Job: close the back of a robot's elbow housing over a belt drive and its cables, against dust and splashes. It must come off for belt changes. 400 a year.

All sizes are from the forearm's roll axis, on the housing's flat back face, which is 156 mm wide, runs from 57 below the axis to 106 above, and has round upper corners. M4 threads are at ±20 across, 100 up, and ±66 across, 42 down. A 1 mm rubber gasket goes between.

Inside, a pulley 55 mm across turns on the axis and reaches 30 mm back. The motor's pulley, 36 across as far as 22 back and 28 across from there to 30 back, is 62 up, on a plate 112 wide and 62 high that slides 2.5 mm up or down; with its screws it stands 9 mm off the face. Two cable plugs, 26 across and 32 long, stand at ±48 across, 2 up. Their cables curve round into the axis and reach 78 mm back.

The cover must be deep over the cables, shallow elsewhere, and stiff enough to press a gasket with four screws. Sand-cast A356 gives that shape in one piece; only the sealing face and the screw holes are machined.

The flange is 14 mm thick, because neighbouring screws are up to about 150 mm apart and a thin rim would lift between them. A 10 mm deep pocket in it takes the motor plate and leaves 4 mm of metal. The plate can slide up by only about 2 mm there, so the last half millimetre of its travel can't be used.

From the flange a hood tapers from 146 to 124 mm wide and ends 85 mm back. Inside it is almost 82 mm deep, which clears the 78 mm cable bend. Inside, the hood's floor is only about 18 mm below the axis, where the pulley's rim needs 27.5. A round bulge, 100 mm across and centred on the axis, makes that room. Walls are about 4 mm, but 3.3 at the hood's end, the hood's long edges are rounded, and the taper lets the pattern out of the sand. It is painted outside.

CAD program (CadQuery, mm):

```python
"""Rear cover. The origin is on the sealing face, 150 below the roll axis; x runs across, y up and z to the back."""

import math
import cadquery as cq

ELBOW_RISE = 150
DRAFT = 1  # degrees on every cast wall
STOCK = 3  # on cast faces that are machined
CLEAR = {4: 4.5}

REAR_COVER_SCREWS = [(-20, 250), (20, 250), (-66, 108), (66, 108)]  # x, y
REAR_FLANGE, REAR_FLANGE_T = (77, 96, 255, 10, 43), 14  # half width, bottom, top, lower and upper corner radius
REAR_HOOD = [(10, 73, 127, 238), (29, 72, 128, 236), (48, 71, 129, 232), (65, 69.5, 130.5, 224), (78, 67, 132.5, 212), (85, 62, 136, 196)]  # z, half width, bottom, top
REAR_BULGE_D, REAR_BULGE_H, REAR_WALL = 100, 82, 4
REAR_PLATE_ROOM = [(-58, 178), (58, 178), (58, 231), (44, 245), (-44, 245), (-58, 231)]


def outline(z, half, low, high, low_radius, high_radius):
    """A rectangle at height z, symmetric about x = 0, with its own radius on the lower and the upper corners."""
    a, b = low_radius, high_radius
    m, n = a * (1 - math.sqrt(0.5)), b * (1 - math.sqrt(0.5))
    return (
        cq.Workplane("XY", origin=(0, 0, z))
        .moveTo(-half, low + a)
        .threePointArc((-half + m, low + m), (-half + a, low))
        .lineTo(half - a, low)
        .threePointArc((half - m, low + m), (half, low + a))
        .lineTo(half, high - b)
        .threePointArc((half - n, high - n), (half - b, high))
        .lineTo(-half + b, high)
        .threePointArc((-half + n, high - n), (-half, high - b))
        .close()
    )


def rear_hood(wall):
    rows = [(-STOCK, *REAR_HOOD[0][1:]), *REAR_HOOD[1:]] if wall else REAR_HOOD
    sections = [
        outline(z - wall * k / len(rows) * (k > 0), half - wall, low + wall, high - wall, 10 - wall, 24 - wall).val()
        for k, (z, half, low, high) in enumerate(rows)
    ]
    return cq.Workplane(obj=cq.Solid.makeLoft(sections))


def rear_bulge(d, height, edge):
    return (
        cq.Workplane("XY", origin=(0, ELBOW_RISE, -STOCK))
        .circle(d / 2)
        .extrude(height, taper=DRAFT)
        .faces(">Z")
        .edges()
        .fillet(edge)
    )


def rear_cover_body():
    return (
        outline(-STOCK, *REAR_FLANGE)
        .extrude(REAR_FLANGE_T + STOCK, taper=DRAFT)
        .union(rear_hood(0))
        .union(rear_bulge(REAR_BULGE_D, REAR_BULGE_H + STOCK, 14))
    )


def rear_cover_room():
    plate = cq.Sketch().polygon(REAR_PLATE_ROOM + REAR_PLATE_ROOM[:1]).vertices().fillet(3)
    plate_room = (
        cq.Workplane("XY", origin=(0, 0, -STOCK))
        .placeSketch(plate)
        .extrude(REAR_FLANGE_T + STOCK - REAR_WALL, taper=DRAFT)
    )
    return (
        rear_hood(REAR_WALL)
        .union(rear_bulge(REAR_BULGE_D - 2 * REAR_WALL, REAR_BULGE_H + STOCK - REAR_WALL, 10))
        .union(plate_room)
    )


def make_rear_cover():
    face = cq.Workplane("XY", origin=(0, ELBOW_RISE, 0)).rect(200, 300).extrude(-(STOCK + 1))
    holes = cq.Workplane("XY").pushPoints(REAR_COVER_SCREWS).circle(CLEAR[4] / 2).extrude(REAR_FLANGE_T)
    return rear_cover_body().cut(rear_cover_room()).cut(face).cut(holes)


result = make_rear_cover()
```
